- Coloured cockpit glazing of a toy jet quadcopter. It fills seven windows in a black skin, flush with the outside.
- Datum: x left, y aft, z up from the floor.
- Skin: 0.8 thick. Its outside on the centre line is at z 52.4, 55.3, 58.1, 60.0 and 60.8 at y −113, −103, −90, −76 and −60. It falls to 54.5 at x 18.2, y −76.
- Ribs 1.3 wide frame and part the windows, and stand 0.6 above the skin's outside. Their middle lines join A (0, −112.8), B (±6.4, −118.2), C (±14.3, −105.4), D (±11.2, −78.3), E (±8.3, −62.4), F (0, −60.7), S (±17.5, −74.1) and the edge G (±18.2, −68.3), (±13.9, −62.2), (±11.1, −55.8).
- Windows: ABCDEF across both sides; CSD, DSE and ESG on each side. Sharp corners end in 0.7 flats.
- Two plastic pegs, 1.6 across, at (0, −116.5) and (0, −57), reach 6.1 below the skin's outside.
- Must stay in during a 300 g landing.
- 100,000 a year.

The glazing must not push out of its windows, so I put it in from below. A back plate 0.8 mm thick lies just under the skin, and seven panes rise from it to the outside surface with 0.1 mm of gap a side. One purple PP moulding gives the colour without paint.

The small side panes are solid, about 1.65 mm from face to back. The main pane is far larger, so I hollow it from below to a 0.75 mm top with 0.7 mm walls. That saves weight and avoids sink marks on the most visible face.

PP glues badly, so I use the pegs as heat stakes. An ear at each end carries a 3.7 mm collar with a 1.75 mm hole. The collar ends 3.7 mm below the skin's outside, which leaves 2.4 mm of peg to melt into a head.

The part in CadQuery (millimetres):

```python
"""Canopy."""

import math
import cadquery as cq

WALL = 0.7
SKIN = 0.8  # top of the fuselage, measured upright
SLIP = 0.1  # clearance a side between mouldings
LOW, HIGH = 20, 66  # the skin lies between these levels
FUSELAGE = [(-149, 35.3, 16.3, 34.9, 16.8, 33), (-141, 39.6, 16, 38.9, 16.9, 36.2), (-132, 44.4, 15.5, 42.4, 17.3, 38.6),
            (-123, 48.6, 15, 46.2, 17.5, 40.6), (-113, 52.4, 14.8, 49.8, 17.6, 42.6), (-103, 55.3, 15.3, 52.2, 17.9, 44.2),
            (-90, 58.1, 16.8, 53.6, 19, 46), (-76, 60, 18.2, 54.5, 20.5, 47.4), (-60, 60.8, 18.3, 56, 21, 48),
            (-40, 60.2, 17.3, 56.9, 21, 48), (-18, 56.7, 16.3, 54.2, 21, 47.3), (0, 53.8, 15.7, 51.9, 21, 46.1),
            (22, 49.8, 15.1, 48.4, 21, 44.4), (42, 44.8, 14.6, 43.7, 20.6, 39.6), (60, 40.9, 14.4, 40, 20, 35.2),
            (78, 37.8, 14.4, 37.2, 20, 32)]
CROWN_POWER, CROWN_HALF, STATIONS = 2.5, 23, 16
RIB_W = 1.3
PANE_TIP = 0.7  # pointed panes end in a flat
PEAK, TIP, CHEEK, KNEE, HEEL, BACK, SILL = (0, -112.8), (6.4, -118.2), (14.3, -105.4), (11.2, -78.3), (8.3, -62.4), (0, -60.7), (17.5, -74.1)
RING_EDGE = [(18.2, -68.3), (13.9, -62.2), (11.1, -55.8)]
MAIN_PANE = [PEAK, TIP, CHEEK, KNEE, HEEL, BACK]
SIDE_PANES = [[CHEEK, SILL, KNEE], [KNEE, SILL, HEEL], [HEEL, SILL, *RING_EDGE]]
CANOPY_PEGS, CANOPY_EAR = [(0, -116.5), (0, -57)], (11, 8.4)
PEG_L = 3.7
PEG_HOLE = 1.75
COLLAR_D = 3.7


def inset(points, by):
    """The polygon moved inward by one distance."""
    ring = [cq.Vector(*p) for p in points]
    edges = list(zip(ring, ring[1:] + ring[:1]))
    hand = math.copysign(1, sum(a.cross(b).z for a, b in edges))
    normals = [cq.Vector(a.y - b.y, b.x - a.x).normalized() * hand for a, b in edges]
    moved = []
    for k, p in enumerate(ring):
        m, n = normals[k - 1], normals[k]
        q = p + (m + n) * (by / (1 + m.dot(n)))
        moved.append((q.x, q.y))
    return moved


def blunted(points, flat):
    """The polygon with a flat in place of each corner that is sharper than 30 degrees."""
    ring, result = [cq.Vector(*p) for p in points], []
    for before, p, after in zip(ring[-1:] + ring, ring, ring[1:] + ring[:1]):
        a, b = (before - p).normalized(), (after - p).normalized()
        if math.degrees(a.getAngle(b)) < 30:
            result += [p + side * (flat / (a - b).Length) for side in (a, b)]
        else:
            result.append(p)
    return [(p.x, p.y) for p in result]


def both_sides(half):
    """A polygon that starts and ends on the centre line, with its mirror image."""
    whole = half + [(-x, y) for x, y in half[-2:0:-1]]
    return [p for k, p in enumerate(whole) if p[0] or p[1] != whole[k - 1][1]]  # no corner in the middle of a straight edge


def paired(plans):
    """Outlines of the left half, and their mirror images."""
    return [*plans, *([(-x, y) for x, y in plan] for plan in plans)]


def prism(points, z0):
    """An upright prism from z0 to above the skin."""
    return cq.Workplane("XY", origin=(0, 0, z0)).polyline(points).close().extrude(HIGH - z0)


def turned(profile, x, y):
    """A polygon in r and z, revolved about the upright through x, y."""
    return cq.Workplane("XZ", origin=(x, y, 0)).polyline(profile).close().revolve(360, (0, 0, 0), (0, 1, 0))


def cone(x, y, d0, z0, d1, z1):
    return turned([(0, z0), (d0 / 2, z0), (d1 / 2, z1), (0, z1)], x, y)


def pilot_hole(x, y, z, depth, d):
    """A cored hole with a lead-in; it runs up from z, or down if depth is negative."""
    way = math.copysign(1, depth)
    return turned([(0, z - 0.2 * way), (d / 2 + 0.3, z - 0.2 * way), (d / 2, z + 0.3 * way), (d / 2, z + depth), (0, z + depth)], x, y)


def stations():
    """The fuselage's rows at even steps: y, top, and the shoulder's x and z."""
    ys = [float(row[0]) for row in FUSELAGE]
    curve = cq.Edge.makeSpline([cq.Vector(*row[1:4]) for row in FUSELAGE], parameters=ys)
    steps = [ys[0] + (ys[-1] - ys[0]) * k / STATIONS for k in range(STATIONS + 1)]
    return [(y, *curve.positionAt(y, mode="parameter").toTuple()) for y in steps]


def make_crown(depth=50):
    """All that lies under the smooth top of the fuselage."""
    across = [CROWN_HALF * k / 4 for k in range(-4, 5)]
    grid = [[cq.Vector(x, y, top - (top - z) * (abs(x) / half) ** CROWN_POWER) for x in across] for y, top, half, z in stations()]
    skin = cq.Face.makeSplineApprox(grid, tol=0.05, minDeg=3, maxDeg=3)
    return cq.Workplane(obj=cq.Solid.extrudeLinear(skin, cq.Vector(0, 0, -depth)))


CROWN = make_crown()
BACK_TOP, BACK_MIDDLE, BACK_BOTTOM = 0.05, 0.45, 0.85  # under the skin


def sunk(depth):
    return CROWN.translate((0, 0, -depth))


def height(x, y):
    """The level of the crown's top at x, y."""
    upright = cq.Edge.makeLine(cq.Vector(x, y, LOW), cq.Vector(x, y, HIGH))
    return max(v.Z for v in upright.intersect(CROWN.val()).Vertices())


def make_canopy():
    # back plate that follows the crown, with an ear for each peg
    outline = both_sides([PEAK, TIP, CHEEK, SILL, *RING_EDGE, HEEL, BACK])
    ears = (
        cq.Workplane("XY", origin=(0, 0, 40))
        .pushPoints([(x, y + 2 * math.copysign(1, SILL[1] - y)) for x, y in CANOPY_PEGS])
        .rect(*CANOPY_EAR)
        .extrude(HIGH - 40)
    )
    back = prism(inset(outline, RIB_W / 2 + 0.3), 40).union(ears)
    canopy = back.intersect(sunk(SKIN + BACK_TOP))

    # panes that rise flush with the skin
    for cell in [both_sides(MAIN_PANE), *paired(SIDE_PANES)]:
        pane = blunted(inset(cell, RIB_W / 2), PANE_TIP)
        canopy = canopy.union(prism(inset(pane, SLIP), 41).intersect(sunk(0)))
    canopy = canopy.cut(sunk(SKIN + BACK_BOTTOM))

    # collars for the pegs
    levels = [(x, y, height(x, y) - PEG_L) for x, y in CANOPY_PEGS]
    for x, y, z in levels:
        collar = cone(x, y, COLLAR_D, z, COLLAR_D + 0.2, z + 6)
        canopy = canopy.union(collar.intersect(sunk(SKIN + BACK_MIDDLE)))
    for x, y, z in levels:
        canopy = canopy.cut(pilot_hole(x, y, z + 3.2, -5, PEG_HOLE))

    # hollow under the main pane
    hollow = prism(inset(both_sides(MAIN_PANE), RIB_W / 2 + SLIP + WALL), 30).intersect(sunk(WALL + 0.05))
    return canopy.cut(hollow)


result = make_canopy()
```
